- Protects a hardtop's paint where the top leans against a steel upright.
- Datum: the upper end of the upright's plastic cap, 3 mm above the steel. The front face below it is 35 mm wide; its corners are rounded to 2.5 mm, so the middle 30 mm is flat.
- Tops of different cars touch between 60 and 310 mm below the datum.
- A hexagonal hole in the steel, 13 mm across, is centred 32 mm below the datum and must be covered.
- Force: up to 75 N, for months on end.
- A webbing loop is pulled round upright and pad.
- Damp, unheated garage; it must stay in place without tools.
- 6,000 a year.

Closed-cell foam suits a pad that is pressed for months in a damp garage, because it doesn't soak up water. It is a plain strip, die cut from self-adhesive sheet: 380 mm long, 30 mm wide and 8 mm thick.

The length starts level with the cap, so its edge is covered too, and ends 70 mm below the lowest contact. The hole in the steel disappears behind it. The width is the 30 mm of the flat, which gives the largest soft face without a loose edge. On a strip as wide as the upright, 2.5 mm along each side would stand over a rounded corner with nothing to stick to, and could start to peel.

If a top touches over only 100 mm, 75 N spreads over 3,000 mm² of the strip, 25 kPa. How far the foam creeps under that through a winter is still to be tested.

The model, in FreeCAD:

```python
"""Upright pad."""

import FreeCAD as App
import Part
from FreeCAD import Vector

TUBE_W, TUBE_R = 35, 2.5
PAD_W = TUBE_W - 2 * TUBE_R  # the flat between the rounded corners
PAD_T, UPRIGHT_PAD_L = 8, 380

result = Part.makeBox(UPRIGHT_PAD_L, PAD_W, PAD_T, Vector(0, -PAD_W / 2, -PAD_T / 2))
Part.show(result)
```
